Where a servo's lead leaves its case, something must hold it, keep splash out and stop it bending sharply.

- Datum: the lead's middle, in the case wall's outer face; mm.
- Lead: a flat ribbon of three 1.1 wires side by side, joined by 0.4 webs, to be bonded in.
- Wall: 1 thick, with a notch 4.6 wide from 1.7 below the datum to 1.2 above. Inside is a flat seat 7 wide, up to 2.4 above; a circuit board begins 2.3 in from the outer face.
- A bottom cover closes the notch from below; its rim is 1.45 thick, with a hollow 0.9 deep behind it.
- Outside: at most 3 long, as it is tipped through a close-fitting tray opening.
- Hand tugs on the lead, vibration, -20 to 60 °C.
- Quantity: 20,000 a year.

Sealing and bending both ask for rubber, so this is one NBR moulding, with a side core for the lead's passage. The passage follows the ribbon's outline, webs included, and leaves no channel for water.

The neck in the notch is 0.3 mm oversize in width and height. Closing the bottom cover squeezes it against the wall and onto the wires.

A tug must not pull it out. Behind the wall a flange, 7 mm wide and 1.1 mm thick, overlaps the notch by 1.2 mm at the top and at each side. The notch's fourth side is the cover's rim, so a toe 0.7 mm deep hooks down behind that. The flange stops 0.2 mm short of the board.

Outside, a collar 6.4 x 3.4 mm covers the notch's top and sides, then tapers to 5 x 2.6 mm at 2.5 mm from the wall, so the lead bends gradually.

CAD program (CadQuery, mm):

```python
"""Strain relief. Its origin lies on the lead's middle, in the outer face of the case wall, here called the sleeve.

The *_Z values and the flange's top are heights above the case's underside, LEAD_Z below the origin.
"""

import cadquery as cq

SLEEVE_Z = 1.8
WALL = 1
WIRE, WIRE_WEB, LEAD_Z = 1.1, 0.4, 3.5  # a ribbon of three wires, joined by webs
RELIEF_BASE, RELIEF_TIP = (1, 6.4, 3.4), (2.5, 5, 2.6)  # how far from the case, width, height
NOTCH_WIDTH, NOTCH_Z = 4.6, 4.7
RELIEF_FLANGE, RELIEF_TOE = (1.1, 7, 5.9), (0.6, 4.6, 0.7)  # thickness, width, and top or depth: they hook behind all four sides of the notch
FLANGE_CORNER = 0.5
RELIEF_SQUEEZE = 0.3  # the neck is so much larger than its notch, which closes it on the wires


def rounded(width, height, radius):
    return cq.Sketch().rect(width, height).vertices().fillet(radius).reset()


def lead_section():
    """The outline of the ribbon lead, which the strain relief fits all round."""
    return (
        cq.Sketch()
        .rect(2 * WIRE, WIRE_WEB)
        .rarray(WIRE, WIRE, 3, 1)
        .circle(WIRE / 2)
        .reset()
        .clean()
    )


base = cq.Workplane("YZ").placeSketch(rounded(*RELIEF_BASE[1:], 0.4)).extrude(RELIEF_BASE[0])
tip = (
    cq.Workplane("YZ", origin=(RELIEF_BASE[0], 0, 0))
    .placeSketch(
        rounded(RELIEF_BASE[1] - 0.3, RELIEF_BASE[2] - 0.2, 0.4),
        rounded(*RELIEF_TIP[1:], 0.4).moved(cq.Location(cq.Vector(0, 0, RELIEF_TIP[0] - RELIEF_BASE[0]))),
    )
    .loft()
)

# Neck in the sleeve's notch, the flange behind the wall, and the toe behind the bottom cover's rim
neck = cq.Workplane("XY", origin=(-WALL / 2, 0, SLEEVE_Z - LEAD_Z)).box(
    WALL, NOTCH_WIDTH + RELIEF_SQUEEZE, NOTCH_Z - SLEEVE_Z + RELIEF_SQUEEZE, centered=(True, True, False)
)
flange = (
    cq.Workplane("XY", origin=(-WALL - RELIEF_FLANGE[0] / 2, 0, SLEEVE_Z - LEAD_Z))
    .box(*RELIEF_FLANGE[:2], RELIEF_FLANGE[2] - SLEEVE_Z, centered=(True, True, False))
    .edges("|Z")
    .fillet(FLANGE_CORNER)
)
toe = cq.Workplane(
    "XY", origin=(-WALL - RELIEF_FLANGE[0] + RELIEF_TOE[0] / 2, 0, SLEEVE_Z - LEAD_Z - RELIEF_TOE[2])
).box(*RELIEF_TOE, centered=(True, True, False))

lead = cq.Workplane("YZ").placeSketch(lead_section()).extrude(RELIEF_TIP[0], both=True)

result = base.union(tip).union(neck).union(flange).union(toe).cut(lead)
```
